One gear is to serve five places in each of our toy robots: 1,000,000 a year.

It turns loose on a fixed 1.5 mm steel pin, between two 3.5 mm bosses 5.0 mm apart. Measure from 0.15 mm off the first boss. Over the first 2 mm it is driven by a module 0.5 pinion with 20 degree teeth: 9 teeth at 9.75 mm between centres, or 10 teeth at 10 mm. Between 2.5 and 4.7 mm it drives a 30-tooth wheel, 2 mm wide, at 10 mm. Each stage must reduce at least 3:1. Small gears in these trains have a profile shift of +0.3 and large ones -0.3.

Bosses for neighbouring pins leave 8.2 mm of radius round the first 2 mm. The worst torque is 6.5 mN m, when a child blocks a wheel; the fastest place runs at 4,200 rpm. The case is closed and lightly greased.

The centre distances settle the teeth: 30 on the wheel and 10 on the pinion, in one piece. Acetal runs well on a steel pin, and a million a year pays for a mould that forms both sets of teeth.

The wheel is 2 mm wide and 15.7 mm across its tips, inside the 8.2 mm radius. The pinion runs on to 4.7 mm, which leaves 0.3 mm of end play between the bosses. Its +0.3 shift reduces the undercut of a 10-tooth gear and leaves 1.2 mm between the tooth roots and the 1.65 mm bore.

A blocked wheel puts 6.5/2.5 = 2.6 N on a pinion tooth. Over 2 mm of face at module 0.5 that is 2.6 MPa, and roughly three times as much with the tooth's form factor, which is low for acetal.

The wheel's outer face has a 0.7 mm recess round a 4.2 mm hub. The gate lies in that recess, 3.7 mm from the axis, so its stub cannot rub on the boss.

CAD program (CadQuery, mm):

```python
"""Cluster gear."""

import math
import cadquery as cq

BOSS_D = 4.2
MODULE, PRESSURE, SHIFT, BACKLASH = 0.5, 20, 0.3, 0.1
PINION_TEETH = 10
SPUR_TEETH = 30
FACE, CLUSTER_L, WEB_RECESS = 2, 4.7, 0.7
PIN_BORE = 1.65


def toward(centre, distance, angle):
    return centre[0] + distance * math.cos(math.radians(angle)), centre[1] + distance * math.sin(math.radians(angle))


def lean(depth, draft):
    return abs(depth) * math.tan(math.radians(draft))


def revolved(profile):
    """A solid of revolution about z through (radius, level) points."""
    return cq.Workplane("XZ").polyline(profile).close().revolve(360, (0, 0), (0, 1))


def hole(d, mouth, floor, lead=0.25):
    """A straight pin hole with a lead-in at its mouth."""
    return revolved([(0, mouth), (d / 2 + lead, mouth), (d / 2, mouth + lead), (d / 2, floor), (0, floor)])


def teeth(count, start, end):
    """An involute spur gear about z with a tooth on +x."""
    shift, angle = SHIFT if count < SPUR_TEETH else -SHIFT, math.radians(PRESSURE)
    pitch = MODULE * count / 2
    base, root, tip = pitch * math.cos(angle), pitch - MODULE * (1.25 - shift), pitch + MODULE * (1 + shift)
    middle = (max(base, root) + tip) / 2

    def involute(a):
        return math.tan(a) - a

    def half(r):
        thickness = MODULE * (math.pi / 2 + 2 * shift * math.tan(angle)) - BACKLASH / 2
        return thickness / (2 * pitch) + involute(angle) - involute(math.acos(min(base / r, 1)))

    def on(r, way, tooth):
        return toward((0, 0), r, 360 * tooth / count + way * math.degrees(half(r)))

    outline = cq.Workplane("XY", origin=(0, 0, start)).moveTo(*on(root, -1, 0))
    for k in range(count):
        if k:
            outline = outline.lineTo(*on(root, -1, k))
        outline = (
            outline.threePointArc(on(middle, -1, k), on(tip, -1, k))
            .lineTo(*on(tip, 1, k))
            .threePointArc(on(middle, 1, k), on(root, 1, k))
        )
    return outline.close().extrude(end - start)


recess = revolved([
    (BOSS_D / 2, 0),
    (11.2 / 2, 0),
    (11 / 2, WEB_RECESS),
    (BOSS_D / 2 + lean(WEB_RECESS, 3), WEB_RECESS),
])

result = (
    teeth(SPUR_TEETH, 0, FACE)
    .cut(recess)
    .union(teeth(PINION_TEETH, FACE, CLUSTER_L))
    .cut(hole(PIN_BORE, 0, CLUSTER_L, 0.15))
)
```
